A tube picker pushes frozen tubes up out of a plastic rack, and the rack tends to rise with them. This piece keeps the rack's right end down.

Datum: the deck's top, the rack's right end face, and the middle of that end.

- The rack's skirt ends in a ledge 5.3 mm over the deck and 1.2 mm wide; above it the wall is set back.
- Hold the ledge about 30 mm in front of the middle, where the rack can't tip.
- Two M3 studs stand 5 mm outside the end face, 18 and 38 mm behind the middle.
- Sixteen pins give 12.8 N, nearly all of which can fall here. Design for 16 N upward.
- Press the rack lightly to the left, and still touch it when the cold has made it 1 mm shorter.
- The rack goes in by a push from above and comes out with one fingertip's help, without tools.
- Meltwater and frost. 60 a year.

The hold must be stiff upward and soft sideways. A strip standing on edge does both, so I make a spring clip from 0.8 mm stainless 420, laser-cut, bent and then hardened.

A foot with two holes sits on the studs. From it an upright runs into an arm that leans 15 degrees toward the rack. A hook at its end covers the 1.2 mm ledge with 0.2 mm of play, and is raked to bear at its tip. The arm is bent 2 degrees further than it sits, about 1.4 mm at the hook, so it follows a rack that shrinks by 1 mm. A 45 degree flare lets the rack snap in, and a fingertip draws it back. The laser leaves the flare's edges sharp enough to cut that finger or its glove, so I have them broken by 0.2 mm on both faces before the clip is hardened; 0.4 mm of the sheet's edge stays flat. The model leaves this break undrawn, and the order asks for it in a note.

The weakest section is 6 mm high, beside the bend relief, 43 mm from the hook's tip. 16 N gives 16 × 43 / 4.8 = 143 MPa there. With preload and twist I reckon on about 380 MPa before notch effects, against some 1,200 MPa yield after hardening.

The part in build123d (millimetres):

```python
"""Clip for the rack's right end, drawn as it sits against the rack.

The origin lies on the deck's top, midway between the studs: 5 mm outside the rack's end face and 28 mm behind its middle.
The rack is toward -y, and its front toward +x.
"""

import math
from build123d import *

CASE_H = 120
FOOT_H = 10
SHEET = 1.5
DECK_Z = FOOT_H + CASE_H
RACK_SKIRT = 8.1
RACK_STEP = 1.2
SEAT_DEPTH = 1.3
SEAT_Z = DECK_Z - SHEET - SEAT_DEPTH
CATCH_T, CATCH_R, CATCH_CORNER, CATCH_RELIEF = 0.8, 1.2, 1.5, 3
CATCH_OFF = 5
CATCH_PITCH = 20
CATCH_HOLE = 3.2
CATCH_FOOT, CATCH_TOE, CATCH_BACK = 28, 3.2, 4.6  # the foot's length; its free edge and the upright's inner face, from the studs
CATCH_LOW, CATCH_H, CATCH_STUB, CATCH_SHOULDER = 0.8, 9.5, 4, 12  # the arm's edges over the deck, its straight root, and its slope to the hook
CATCH_ANGLE = 15
HOOK_L, HOOK_PLAY, HOOK_LAND, HOOK_RAKE, HOOK_R = 7, 0.2, 1.1, 0.2, 0.5
FLARE_L, FLARE_W, FLARE_ANGLE, FLARE_RELIEF = 12, 3.8, 45, 1.2  # the rack's lead-in, by which a fingertip also draws the hook back
HOOK_Z = SEAT_Z + RACK_SKIRT + HOOK_PLAY - DECK_Z
FLARE_Z = HOOK_Z + HOOK_LAND
KINK_X = -CATCH_FOOT / 2 - CATCH_STUB
CATCH_ARM = (CATCH_BACK + CATCH_OFF + RACK_STEP - CATCH_R * (1 - math.cos(math.radians(CATCH_ANGLE)))) / math.sin(math.radians(CATCH_ANGLE))
C, LO, HI = Align.CENTER, Align.MIN, Align.MAX
UP = (0, 0, 1)
RIGHT = (1, 0, 0)
BACK = (0, 1, 0)


def catch_foot():
    """From its free edge to its bend, about the middle between the studs."""
    with BuildSketch() as foot:
        with Locations((0, -CATCH_TOE)):
            Rectangle(CATCH_FOOT, CATCH_TOE + CATCH_BACK - CATCH_R, align=(C, LO))
        fillet(foot.vertices().group_by(Axis.Y)[0], CATCH_CORNER)
        with GridLocations(CATCH_PITCH, 0, 2, 1):
            Circle(CATCH_HOLE / 2, mode=Mode.SUBTRACT)
    return foot.sketch


def catch_upright():
    """It rises from the foot's bend, and runs on past a relief to the arm's root; y is the height over the deck."""
    end, top_of_bend = CATCH_FOOT / 2, CATCH_R + CATCH_T
    with BuildSketch() as upright:
        Polygon((KINK_X, CATCH_LOW), (-end - CATCH_RELIEF, CATCH_LOW), (-end - CATCH_RELIEF, top_of_bend), (end, top_of_bend),
                (end, CATCH_H), (KINK_X, CATCH_H), align=None)
        fillet(upright.vertices().sort_by_distance((end, CATCH_H, 0))[0], CATCH_CORNER)
        with Locations((-end - CATCH_RELIEF / 2, top_of_bend)):
            Circle(CATCH_RELIEF / 2, mode=Mode.SUBTRACT)
    return upright.sketch


def catch_arm():
    """From its tip back to its root. The notch under the tip is the hook; it is raked to bear at its tip, so no push from below opens it."""
    neck = FLARE_L + FLARE_RELIEF
    with BuildSketch() as arm:
        Polygon((0, HOOK_Z), (HOOK_L, HOOK_Z + HOOK_RAKE), (HOOK_L, CATCH_LOW), (CATCH_ARM, CATCH_LOW), (CATCH_ARM, CATCH_H),
                (neck + CATCH_SHOULDER, CATCH_H), (neck, FLARE_Z), (0, FLARE_Z), align=None)
        fillet(arm.vertices().filter_by_position(Axis.X, HOOK_L, HOOK_L), HOOK_R)
        with Locations((neck - FLARE_RELIEF / 2, FLARE_Z)):
            Circle(FLARE_RELIEF / 2, mode=Mode.SUBTRACT)
    return arm.sketch


def catch_flare():
    """A fingertip pulls it: its cut edges are broken by 0.2 on both faces before hardening; left undrawn."""
    with BuildSketch() as flare:
        Rectangle(FLARE_L, FLARE_W, align=(LO, LO))
        fillet(flare.vertices().group_by(Axis.Y)[-1], CATCH_CORNER)
    return flare.sketch


def make_rear_rack_clip():
    """The rack's other clip, which holds its rear side; it is mirrored below to make this one. Its foot lies on z = 0, the rack is toward -y and the hook toward -x. The sprung arm follows a rack that the cold has shrunk.
    The rack is pressed down past both clips' flares until the hooks snap in; with the clip at its right end drawn back, its front lifts and it slides out of the rear one."""
    upright = Plane.XZ.offset(-CATCH_BACK)
    kink = Axis((KINK_X, CATCH_BACK - CATCH_R, 0), UP)
    arm = Plane(Pos(kink.position) * Rot(0, 0, CATCH_ANGLE) * Pos(-CATCH_ARM, CATCH_R) * Plane.XZ.location)
    fold = arm.location * Pos(0, FLARE_Z, -CATCH_T - CATCH_R)
    with BuildPart() as clip:
        extrude(catch_foot(), CATCH_T, dir=UP)
        revolve(clip.faces().sort_by(Axis.Y)[-1], Axis((0, CATCH_BACK - CATCH_R, CATCH_R + CATCH_T), RIGHT), 90)
        extrude(upright * catch_upright(), CATCH_T, dir=BACK)
        revolve(clip.faces().sort_by(Axis.X)[0], kink, CATCH_ANGLE)
        extrude(arm * catch_arm(), CATCH_T, dir=-arm.z_dir)
        with BuildSketch(Plane(fold * Rot(-90, 0, 0))):
            with Locations((0, -CATCH_R)):
                Rectangle(FLARE_L, CATCH_T, align=(LO, HI))
        revolve(axis=Axis(fold.position, -arm.x_dir), revolution_arc=FLARE_ANGLE)
        with BuildSketch(Plane(fold * Rot(-FLARE_ANGLE, 0, 0) * Pos(0, 0, CATCH_R))):
            add(catch_flare())
        extrude(amount=CATCH_T)
    return clip.part


with BuildPart() as clip:
    add(make_rear_rack_clip())
    mirror(about=Plane.YZ, mode=Mode.REPLACE)

result = clip.part
```
